A drone's receiver aerial, a soft-sleeved wire 2.2 mm thick and 136 mm long, has to lie straight across the tail, clear of the conductive deck, and be replaceable by hand. The datum is the deck's upper surface, midway between two M3 holes 44 mm apart; the deck ends 3.5 mm aft of the holes, and a notch up to 22 mm wide runs in from there to 7 mm ahead of them. The wire's axis belongs 6 mm aft and 2.85 mm up. At its middle is a body 22 mm wide that reaches forward to 2 mm ahead of the holes, with a thin cable leading forward from it. The aerial weighs 3.5 g and sees 2 g in flight, besides dust and -10 to 40 °C. One goes on each of 150 drones a year.

Spring clips in a small run suit sintered PA12: it flexes enough to snap, and 150 a year need no tool.

Two clips, each 5 mm wide, stand 22 mm to either side of the middle, clear of the aerial's central body. Their bore is 2.0 mm for the 2.2 mm sleeve, so they squeeze it by 0.2 mm and the wire does not slide. The mouth opens upward: 1.5 mm at its throat, flared above, so that the aerial is pressed in and pulled out with the fingers. The feet end 3.2 mm aft of the holes, which leaves a gap of 0.6 mm between each foot and its clip. Feet that ran to the deck's edge would leave only 0.3 mm, a gap that sintering can close, and then the front jaw cannot spring. Behind each insert 1.2 mm of wall remains, and the clip's root backs it for 2.15 mm of the insert's 3 mm.

A foot ahead of each clip holds a 3 mm threaded insert, put in from below for the screw through the deck. A bar 5.5 mm high joins the feet and keeps the clips in line. It lies 8.5 to 14 mm ahead of the screws, on the deck in front of the notch and 6.5 mm from the aerial's body. The cable passes over it.

The model, in CadQuery:

```python
"""Aerial holder. Origin on the deck's upper surface, between its two screws; the aerial snaps into a clip behind each."""

import cadquery as cq

HEAD = 1.65  # heights count from the ground, where the drone stands on the screw heads under its deck
PLATE = 2
Z_FLOOR = HEAD + PLATE
M3_CLEAR = 3.2
INSERT_D = 4
INSERT_SHORT = 3
FOOT_END = 111.2  # short of the deck's edge at 111.5, so that sintering leaves a gap of 0.6 before each clip
HOLDER_SCREW = (22, 108)
AERIAL_Y = 114
AERIAL_Z = 6.5
AERIAL_WIRE = 2.2
AERIAL_GRIP = 0.2  # the clips squeeze its soft sleeve
HOLDER_H, HOLDER_BAR = 5.5, (94, 99.5)


def both_sides(x, y):
    return [(x, y), (-x, y)]


x, y0 = HOLDER_SCREW
front, rear = (y - y0 for y in HOLDER_BAR)
side = [(x - 7, front), (x + 4, -2), (x + 4, FOOT_END - y0), (x - 4, FOOT_END - y0), (x - 4, -2), (x - 9, rear)]
plan = side + [(-u, v) for u, v in side[::-1]]
wire = (AERIAL_Y - y0, AERIAL_Z - Z_FLOOR)

foot = (
    cq.Workplane("YZ")
    .moveTo(1, 0)
    .rect(wire[0] - 1, wire[1] - 0.7, centered=False)
    .extrude(2.5, both=True)
)
bore = (
    cq.Workplane("YZ", origin=(0, *wire))
    .circle((AERIAL_WIRE - AERIAL_GRIP) / 2)
    .extrude(2.5, both=True)
)
mouth = (
    cq.Workplane("YZ", origin=(0, *wire))
    .polyline([(-0.75, 0), (0.75, 0), (0.75, 1.2), (1.3, 2.4), (-1.3, 2.4), (-0.75, 1.2)])
    .close()
    .extrude(2.5, both=True)
)
clip = (
    cq.Workplane("YZ", origin=(0, *wire))
    .circle(AERIAL_WIRE / 2 + 1.1)
    .extrude(2.5, both=True)
    .union(foot)
    .cut(bore)
    .cut(mouth)
)

holder = (
    cq.Workplane("XY")
    .polyline(plan)
    .close()
    .extrude(HOLDER_H)
    .edges("|Z")
    .fillet(1)
    .union(clip.translate((x, 0, 0)))
    .union(clip.translate((-x, 0, 0)))
)
holder = holder.cut(cq.Workplane("XY").pushPoints(both_sides(x, 0)).circle(M3_CLEAR / 2).extrude(HOLDER_H))
holder = holder.cut(cq.Workplane("XY").pushPoints(both_sides(x, 0)).circle(INSERT_D / 2).extrude(INSERT_SHORT))

result = holder
```
